Bed of a motorized slide; 500 a year, dry indoor air. Datum: mid-length, centre line, underside.
- Bed screws: M4 at x ±75, ±125, y ±25.
- Carriage, 75.4 long, travels x -105 to +103 on 3 mm balls at y ±20.5, z 20.5, up to 44 N each at 45°. Skirts: beyond y ±20.6, above z 17.5. 0.9 wire: y ±18.4, z 20.5.
- Nut and holder: 14 wide from z 8, widening above z 16 to 25.2 at z 19. Sensor flag: y -10, above z 13.7.
- Bracket, x 145: M3 y ±18, z 6.5; 2 mm dowels y ±6, z 4.5.
- Tail block 12 x 5: outer face x -109.5, foot z 1.5, M2.5 threads y ±4, z 4.
- Three sensor boards, 36 x 7.4, on film at z 9.5, y -14.5 to -7.1. Beams x -110, 1.5, 103; M2 screws at -5.5 and +17.3 from each, y -11.6.
- 4.5 lead exits x 145, y 26, z 9.7.

The balls set the material. A 3 mm ball pressed on a flat flank with 44 N gives about 3,700 MPa, and steel at 55 HRC dents at about 3,800. So the base is stainless 420, milled soft, hardened at the ridges, then ground on underside, bracket seat and raceways.

The length of 290 mm keeps the carriage, whose end reaches x -142.7, on its rails. Each ridge carries a 90 degree vee that meets the ball at 45 degrees. A relief 1.5 mm wide at its root reaches y 17.6, which clears the wire and lets the wheel run out. Funnels at the ends lead the balls in.

The trough between the ridges leans outward at 30 degrees, so it widens with the nut holder. Counterbores 5 mm deep sink the M4 heads below the ledges. The tail block stands in a nest with 0.05 mm of play a side, and two bores from the free end reach its screws. Wires drop from the sensor pockets into a duct in the underside.

CAD program (FreeCAD, mm):

```python
"""Base."""

import math
import FreeCAD as App
import Part
from FreeCAD import Vector

X = Vector(1, 0, 0)
Z = Vector(0, 0, 1)
SIDES = (-1, 1)
PITCH = {1.6: 0.35, 2: 0.4, 2.5: 0.45, 3: 0.5, 4: 0.7}
CLEARANCE = {1.6: 1.8, 2: 2.2, 2.5: 2.9, 3: 3.4, 4: 4.5}
RUN_OUT = 2  # pitches of core hole under a blind thread
LEAD_IN = 0.3
WIDTH = 60
STROKE = 200
BASE_L = 290
BASE_END = BASE_L / 2
LEDGE_Z = 13.5
RIDGE_Z = 23.5
RIDGE_OUT, RIDGE_IN, RIDGE_EDGE = 20, 16, 0.3
ROOT_R = 1.5
FLOOR_Z, FLOOR_HALF, FLOOR_R = 7.5, 7, 2
WALL_ANGLE, WALL_TOP_Z = 30, 22
EDGE = 0.5
BOLT_X, BOLT_Y = (75, 125), 25
BOLT_BORE, BOLT_BORE_DEPTH = 8, 5
END_HOLE_Y, END_HOLE_Z, END_HOLE_DEPTH = 18, 6.5, 6
DOWEL_D = 2
DOWEL_Y = 6
DOWEL_Z = 4.5
DOWEL_DEPTH = 3.5
BALL_D = 3
BALL_Y, BALL_Z = 20.5, 20.5
RELIEF_W = 1.5
BASE_RELIEF = 2.9
FUNNEL, FUNNEL_ANGLE = 0.35, 30  # chamfer at both ends of both raceways
TAIL_X0 = -109.5
TAIL_W = 12
TAIL_FOOT = 1.5
TAIL_SCREW_Y, TAIL_SCREW_Z = 4, 4
TAIL_BORE, TAIL_SEAT_X = 5, -112.5
TAIL_PLAY, NEST_L, NEST_R, NEST_RELIEF = 0.05, 7.5, 2.2, 3.2  # the pocket that the block stands in: play a side, length, corners
FLAG_X = (-8.5, 1.5)
FLAG_Y = -10
LANE_Y, LANE_Z = -11.5, 12.5  # the flag's way along the wall
TRIP = STROKE / 2 + 1.5
SENSOR_X = (FLAG_X[0] - TRIP, FLAG_X[1], FLAG_X[1] + TRIP)  # tail limit, home, motor limit
BOARD_Z = 10
BOARD_HOLES = [(-5.5, -1.6), (17.3, -1.6)]
BOARD_THREAD = 3.5
INSULATOR_T = 0.5
POCKET_X, POCKET_Y, POCKET_Z, POCKET_R = (-9.5, 37.5), -14.8, BOARD_Z - INSULATOR_T, 2.2
DROP_X, DROP_RUN = 34, 3
DUCT_Y, DUCT_X, DUCT_W, DUCT_DEPTH = FLAG_Y - 1.5, SENSOR_X[2] + DROP_X, 4.5, 3.9
COVER_OUT = 4
COVER_IN = 8.3
COVER_R = 3
RECESS_DEPTH, RECESS_PLAY = 1.4, 0.2
COVER_SCREW_X, COVER_SCREW_Y, COVER_SCREW_IN, COVER_THREAD = (-74, 29), 17, 5, 3.5
RISER_Y, RISER_D, RISER_TOP = 24.5, 7, 11.5
EXIT_Y, EXIT_Z, EXIT_D = 26, 9.7, 5.5


def wall_y(z):
    """Half the width of the trough at height z."""
    return FLOOR_HALF + (z - FLOOR_Z) * math.tan(math.radians(WALL_ANGLE))


def core_d(d):
    return round(d - PITCH[d], 2)


def core_depth(d, depth):
    return depth + RUN_OUT * PITCH[d]


BOLTS = [(a * x, s * BOLT_Y) for s in SIDES for a in SIDES for x in BOLT_X]
BOARD_SCREWS = [(x + u, FLAG_Y + v) for x in SENSOR_X for u, v in BOARD_HOLES]
DROPS = [(x + DROP_X, DUCT_Y) for x in SENSOR_X]
DUCT = [(DROPS[0][0] - DROP_RUN, DUCT_Y), (DUCT_X, DUCT_Y), (DUCT_X, RISER_Y)]
COVER_SCREWS = [*[(x, DUCT_Y + COVER_SCREW_IN) for x in (*COVER_SCREW_X, DUCT_X - COVER_SCREW_IN)], (DUCT_X - COVER_SCREW_IN, COVER_SCREW_Y)]


def drilled(points, way, d, depth):
    return [Part.makeCylinder(d / 2, depth, Vector(*p), way) for p in points]


def lead_in(points, way, d):
    """A 90 degree countersink that opens a hole of diameter d by LEAD_IN."""
    return [Part.makeCone(d / 2 + LEAD_IN, d / 2 - 0.1, LEAD_IN + 0.1, Vector(*p), way) for p in points]


def tapped(shape, points, way, d, depth):
    shape = shape.cut(drilled(points, way, d, depth))
    shape = shape.cut(drilled(points, way, core_d(d), core_depth(d, depth)))
    return shape.cut(lead_in(points, way, d))


def both_sides(half):
    """A whole outline from its half at positive u."""
    return [*half, *[(-u, v) for u, v in reversed(half)]]


def cornered(corners, z):
    """A face at height z through square corners (x, y, radius)."""
    points = [Vector(x, y, z) for x, y, _ in corners]
    ends = []
    for i, (_, _, r) in enumerate(corners):
        p = points[i]
        a = p + (points[i - 1] - p).normalize() * r
        b = p + (points[(i + 1) % len(points)] - p).normalize() * r
        ends.append((a, b))
    edges = []
    for p, (_, _, r), (a, b), (c, _) in zip(points, corners, ends, ends[1:] + ends[:1]):
        if r:
            center = a + b - p
            edges.append(Part.Arc(a, center + (p - center).normalize() * r, b).toShape())
        if (c - b).Length > 1e-6:  # neighbouring arcs may meet without a line
            edges.append(Part.LineSegment(b, c).toShape())
    return Part.Face(Part.Wire(edges))


def edges_at(shape, y, z):
    """The edges along X at (y, z) on both sides."""
    return [e for e in shape.Edges if math.dist((abs(e.CenterOfMass.y), e.CenterOfMass.z), (y, z)) < 1e-4]


def flanks(side, length):
    """A 90 degree groove that touches the ball at 45 degrees above and below."""
    r, x, y = BALL_D / math.sqrt(2), -length / 2, side * BALL_Y
    corners = [Vector(x, y + r, BALL_Z), Vector(x, y, BALL_Z + r), Vector(x, y - r, BALL_Z), Vector(x, y, BALL_Z - r)]
    return Part.Face(Part.makePolygon(corners + corners[:1])).extrude(X * length)


def raceways(shape, length, toward, relief):
    """Both grooves, with a relief at the root and a funnel at each end. toward: 1 if the roots point outward, -1 if inward."""
    r, taper = BALL_D / 2, math.tan(math.radians(FUNNEL_ANGLE))
    for s in SIDES:
        shape = shape.cut(flanks(s, length))
        y = s * (BALL_Y + toward * relief / 2)
        shape = shape.cut(Part.makeBox(length, relief, RELIEF_W, Vector(-length / 2, y - relief / 2, BALL_Z - RELIEF_W / 2)))
        for e in SIDES:
            shape = shape.cut(Part.makeCone(r + FUNNEL, r - FUNNEL, 2 * FUNNEL / taper, Vector(e * length / 2, s * BALL_Y, BALL_Z), X * -e))
    return shape


def duct_corners(outer, inner, r):
    """An L along the cable duct as corners (x, y, radius), with its edges so far outside and inside the duct's middle line."""
    (x0, y0), (x1, _), (_, y1) = DUCT
    return [(x0 - outer, y0 - outer, r), (x1 + outer, y0 - outer, r), (x1 + outer, y1 + outer, r), (x1 - inner, y1 + outer, r), (x1 - inner, y0 + inner, 0), (x0 - outer, y0 + inner, r)]


def cover_corners(play=0):
    return duct_corners(COVER_OUT + play, COVER_IN + play, COVER_R + play)


def drop_slot(x, y, width, z):
    """The outline of a slot that runs along X and ends around (x, y)."""
    r, x0 = width / 2, x - DROP_RUN
    return Part.Wire([
        Part.LineSegment(Vector(x0, y - r, z), Vector(x, y - r, z)).toShape(),
        Part.Arc(Vector(x, y - r, z), Vector(x + r, y, z), Vector(x, y + r, z)).toShape(),
        Part.LineSegment(Vector(x, y + r, z), Vector(x0, y + r, z)).toShape(),
        Part.Arc(Vector(x0, y + r, z), Vector(x0 - r, y, z), Vector(x0, y - r, z)).toShape(),
    ])


half, top = WIDTH / 2, RIDGE_EDGE
section = [(half - EDGE, 0), (half, EDGE), (half, LEDGE_Z - EDGE), (half - EDGE, LEDGE_Z), (RIDGE_OUT, LEDGE_Z),
           (RIDGE_OUT, RIDGE_Z - top), (RIDGE_OUT - top, RIDGE_Z), (RIDGE_IN + top, RIDGE_Z), (RIDGE_IN, RIDGE_Z - top),
           (RIDGE_IN, WALL_TOP_Z), (wall_y(WALL_TOP_Z), WALL_TOP_Z), (FLOOR_HALF, FLOOR_Z)]
profile = [Vector(-BASE_END, y, z) for y, z in both_sides(section)]
base = Part.Face(Part.makePolygon(profile + profile[:1])).extrude(X * BASE_L)
base = base.makeFillet(ROOT_R, edges_at(base, RIDGE_OUT, LEDGE_Z))
base = base.makeFillet(FLOOR_R, edges_at(base, FLOOR_HALF, FLOOR_Z))
plan = Part.makeBox(BASE_L, WIDTH, RIDGE_Z, Vector(-BASE_END, -half, 0))
plan = plan.makeChamfer(EDGE, [e for e in plan.Edges if e.BoundBox.ZLength > RIDGE_Z / 2])
base = base.common(plan)

# Raceways; the retaining wires run in their reliefs, 0.3 clear of the base
base = raceways(base, BASE_L, -1, BASE_RELIEF)

# Mounting holes for M4, rows 50 apart
base = base.cut(drilled([(x, y, 0) for x, y in BOLTS], Z, CLEARANCE[4], LEDGE_Z))
base = base.cut(drilled([(x, y, LEDGE_Z - BOLT_BORE_DEPTH) for x, y in BOLTS], Z, BOLT_BORE, BOLT_BORE_DEPTH + ROOT_R))

# End faces: bracket screws and dowels, in a face ground square to the raceways; the same threads at the free end take an end plate
for end in SIDES:
    base = tapped(base, [(end * BASE_END, s * END_HOLE_Y, END_HOLE_Z) for s in SIDES], X * -end, 3, END_HOLE_DEPTH)
dowels = [(BASE_END, s * DOWEL_Y, DOWEL_Z) for s in SIDES]
base = base.cut(drilled(dowels, X * -1, DOWEL_D, DOWEL_DEPTH))
base = base.cut(lead_in(dowels, X * -1, DOWEL_D))

# Nest for the tail block, whose floor sets its height and whose cheeks centre it, and the two deep bores that reach its screws
cheek, relief_r = TAIL_W / 2 + TAIL_PLAY, NEST_RELIEF / 2
nest = [(TAIL_X0, -cheek - relief_r, relief_r), (TAIL_X0 + NEST_RELIEF, -cheek - relief_r, relief_r),
        (TAIL_X0 + NEST_RELIEF, -cheek, 0), (TAIL_X0 + NEST_L, -cheek, NEST_R),
        (TAIL_X0 + NEST_L, cheek, NEST_R), (TAIL_X0 + NEST_RELIEF, cheek, 0),
        (TAIL_X0 + NEST_RELIEF, cheek + relief_r, relief_r), (TAIL_X0, cheek + relief_r, relief_r)]
base = base.cut(cornered(nest, TAIL_FOOT).extrude(Z * LEDGE_Z))
mouths = [(-BASE_END, s * TAIL_SCREW_Y, TAIL_SCREW_Z) for s in SIDES]
base = base.cut(drilled(mouths, X, TAIL_BORE, BASE_END + TAIL_SEAT_X))
base = base.cut(drilled(mouths, X, CLEARANCE[2.5], BASE_END + TAIL_X0 + 1))

# Sensor pockets in the near wall, and the lane between them that keeps it 1.2 off the flag
for x in SENSOR_X:
    x0, x1 = x + POCKET_X[0], x + POCKET_X[1]
    pocket = [(x0, POCKET_Y, POCKET_R), (x1, POCKET_Y, POCKET_R), (x1, 0, POCKET_R), (x0, 0, POCKET_R)]
    base = base.cut(cornered(pocket, POCKET_Z).extrude(Z * RIDGE_Z))
base = base.cut(Part.makeBox(SENSOR_X[2] - SENSOR_X[0], -LANE_Y, RIDGE_Z, Vector(SENSOR_X[0], LANE_Y, LANE_Z)))
base = tapped(base, [(x, y, POCKET_Z) for x, y in BOARD_SCREWS], Z * -1, 2, BOARD_THREAD)

# Cable duct in the underside, and its cover's recess. Exit, riser and slots pass the harness's plugs, which are 4.2 x 1.3
base = base.cut(cornered(cover_corners(RECESS_PLAY), 0).extrude(Z * RECESS_DEPTH))
base = tapped(base, [(x, y, RECESS_DEPTH) for x, y in COVER_SCREWS], Z, 2, COVER_THREAD)
base = base.cut(cornered(duct_corners(DUCT_W / 2, DUCT_W / 2, DUCT_W / 2), 0).extrude(Z * DUCT_DEPTH))
for x, y in DROPS:
    base = base.cut(Part.Face(drop_slot(x, y, DUCT_W, 0)).extrude(Z * POCKET_Z))
    base = base.cut(Part.makeLoft([drop_slot(x, y, DUCT_W - 2 * LEAD_IN, POCKET_Z - 2 * LEAD_IN),
                                   drop_slot(x, y, DUCT_W + 2 * LEAD_IN, POCKET_Z)], True, True))
base = base.cut(drilled([(DUCT_X, RISER_Y, 0)], Z, RISER_D, RISER_TOP))
base = base.cut(drilled([(BASE_END, EXIT_Y, EXIT_Z)], X * -1, EXIT_D, BASE_END - DUCT_X))

result = base.removeSplitter()
Part.show(result)
```
